- Joins a crawler's tether socket to its tail, and swings with the tether from level to 90 degrees upward.
- Datum: the swing axis. The fork round it is 34.6 mm wide, and its floor and back, which act as stops, lie 22.1 mm from the axis. Its cheeks end 14 mm behind the axis and 16 mm above it, with a corner of 12 mm radius.
- A fixed 12 mm pin comes in from each side. Each runs in a flanged bush, 14 mm outside and 6 mm long under a flange 1 mm thick and 20 mm across. Inboard of it the pin narrows to 10.8 mm for a 2 mm O-ring, and ends 6.2 mm from the middle.
- Socket: a 42 mm flange seated 50 mm from the axis, a spigot 26 mm across and 13 mm long with a 1.5 mm O-ring round it, and four M3 screws on a 34 mm circle.
- An M3 x 5 button-head screw goes into each side of the barrel, 33 mm from the axis.
- Three cores run from the socket into the hollow right pin; an earth tag needs a bare M3 seat in the dry space.
- Pull: 2,900 N along the tether. Sewage to 10 m depth.
- 150 needed yearly.

Both stops lie at the same distance from the axis, so a round body of 22 mm radius with a ball-shaped end touches each cleanly and clears them in between. That shape is turned from 6061-T6 bar; flats and cross bores follow on the mill.

The flats are 32.4 mm apart. With two 1 mm flanges that leaves 0.1 mm of play on each side. Each bush carries 1,450 / (12 × 6) = 20 MPa, and at least 7.9 mm of metal stands behind it.

The 14 mm bush seat runs on for 2.7 mm as the O-ring's room. Over the 10.8 mm track it squeezes the 2 mm ring by 0.4 mm, on a surface that bears no load.

A 26 mm bore takes the socket's spigot and leaves 15 mm behind it for wires. Its floor has the earth tag's thread. The barrel is anodised against the sewage, with this thread and the tag's seat masked so that they stay bare. A 12 mm bore leads the cores on to the right pin. The four M3 threads are 7 mm deep; each screw carries 725 N.

CAD program (build123d, mm):

```python
"""Swivel barrel."""

import math
from build123d import *

X, Y, Z = (1, 0, 0), (0, 1, 0), (0, 0, 1)
DOWN = (0, 0, -1)
SIDES = (-1, 1)
CUT = Mode.SUBTRACT


def polar(radius, count, first=0):
    """Points evenly spaced on a circle."""
    turns = [math.radians(first + 360 * k / count) for k in range(count)]
    return [(radius * math.cos(t), radius * math.sin(t)) for t in turns]


def box(a0, a1, b0, b1, corner=0):
    """The outline of a rectangle. A third number at a corner is its radius or, if negative, its chamfer."""
    return [(a0, b0, corner), (a1, b0, corner), (a1, b1, corner), (a0, b1, corner)]


METRIC = {1.6: (0.35, 1.8, 3, 3.4, 1.5), 2: (0.4, 2.3, 3.8, 4.2, 1.5), 2.5: (0.45, 2.8, 4.5, 4.9, 2), 3: (0.5, 3.4, 5.5, 6, 2.5),
          4: (0.7, 4.5, 7, 7.6, 3), 5: (0.8, 5.5, 8.5, 9.5, 4), 6: (1, 6.6, 10, 11, 5), 10: (1, 11, 16, 18, 8), 12: (1.5, 13, 18, 20, 10)}
BARREL_R = 22
BARREL_L = 50
BARREL_FLAT = 16.2
BARREL_SHOULDER = 17.5
SWIVEL_BUSH = (12, 14, 6)
SWIVEL_GLAND = 2.7
SWIVEL_TRACK = 5.4
BARREL_FLOOR = 22
TAG_R = 9.8
BARREL = [(0, -BARREL_R), (BARREL_R, -BARREL_R, BARREL_R), (BARREL_R, BARREL_L, -0.8), (13, BARREL_L, -0.8), (13, BARREL_FLOOR), (6, BARREL_FLOOR), (6, -6), (0, -9.6)]
SHELL_SCREWS = polar(17, 4, 45)
BARREL_GRUB = 33


def corners(points):
    """The lines and arcs of an outline, each as (start, middle of an arc or None, end)."""
    turns = []
    for before, here, after in zip(points[-1:] + points[:-1], points, points[1:] + points[:1]):
        p, size = Vector(*here[:2]), here[2] if len(here) > 2 else 0
        if not size:
            turns.append((p, None, p))
            continue
        a, b = (Vector(*before[:2]) - p).normalized(), (Vector(*after[:2]) - p).normalized()
        half = math.radians(a.get_angle(b)) / 2
        leg = size / math.tan(half) if size > 0 else -size
        middle = p + (a + b).normalized() * (size / math.sin(half) - size) if size > 0 else None
        turns.append((p + a * leg, middle, p + b * leg))
    runs = [run for turn, after in zip(turns, turns[1:] + turns[:1]) for run in (turn, (turn[2], None, after[0]))]
    return [run for run in runs if (run[0] - run[2]).length > 1e-6]


def outline(shape):
    """A face in the XY plane, from a list of corners."""
    if isinstance(shape, Face):
        return shape
    return Face(Wire([Edge.make_line(a, b) if middle is None else Edge.make_three_point_arc(a, middle, b) for a, middle, b in corners(list(shape))]))


def plane(axis, level):
    """The sketch plane across an axis: y and z across x, x and z across y, x and y across z."""
    return {X: Plane.YZ.offset(level), Y: Plane.XZ.offset(-level), Z: Plane.XY.offset(level)}[axis]


def prism(axis, start, end, shape, mode=Mode.ADD):
    """Extrudes an outline along an axis."""
    return extrude(plane(axis, min(start, end)) * outline(shape), abs(end - start), dir=axis, mode=mode)


def turned(section, mode=Mode.ADD):
    """Revolves a section of (radius, z) about z."""
    return revolve(Plane.XZ * outline(section), Axis.Z, mode=mode)


def at(point, way=Z, spin=0, first=None):
    """The place whose z points along way; its x points up if way lies along x, and else along x."""
    return Location(Plane(point, x_dir=first or (Z if way[0] else X), z_dir=way)) * Rot(0, 0, spin)


def holes(section, way, points):
    """Sinks holes of a section of (radius, depth) at points, along way."""
    tool = Solid.revolve(Plane.XZ * outline([(0, section[0][1]), *section, *([(0, section[-1][1])] if section[-1][0] else [])]), 360, Axis.Z)
    add([at(p, way) * tool for p in points], mode=CUT)


def plain(d, depth):
    return [(d / 2, 0), (d / 2, depth)]


def seat(d, depth, lead=0.4):
    """A bore with a lead-in."""
    return [(d / 2 + lead, 0), (d / 2, lead), (d / 2, depth)]


def drilled(d, depth):
    return [*plain(d, depth), (0, depth + 0.3 * d)]


def tapped(d, depth):
    """A blind thread, and the tapping drill's room under it."""
    pitch = METRIC[d][0]
    return [*plain(d, depth), ((d - pitch) / 2, depth), *drilled(d - pitch, depth + 1.7 * pitch)[1:]]


def level(points, z):
    return [(x, y, z) for x, y in points]


def out(side):
    return (0, side, 0)


with BuildPart() as barrel:
    turned(BARREL)
    for s in SIDES:
        prism(Y, s * BARREL_FLAT, s * (BARREL_R + 1), box(-BARREL_R, BARREL_R, -BARREL_R, BARREL_SHOULDER), CUT)
        holes(tapped(3, 6), out(-s), [(0, s * BARREL_R, BARREL_GRUB)])
        sunk = SWIVEL_BUSH[2] + SWIVEL_GLAND
        holes([*seat(SWIVEL_BUSH[1], sunk), (SWIVEL_TRACK + 0.2, sunk), (SWIVEL_TRACK + 0.2, BARREL_FLAT)], out(-s), [(0, s * BARREL_FLAT, 0)])
    holes(tapped(3, 5.5), DOWN, [(TAG_R, 0, BARREL_FLOOR)])
    holes(tapped(3, 7), DOWN, level(SHELL_SCREWS, BARREL_L))

result = barrel.part
```
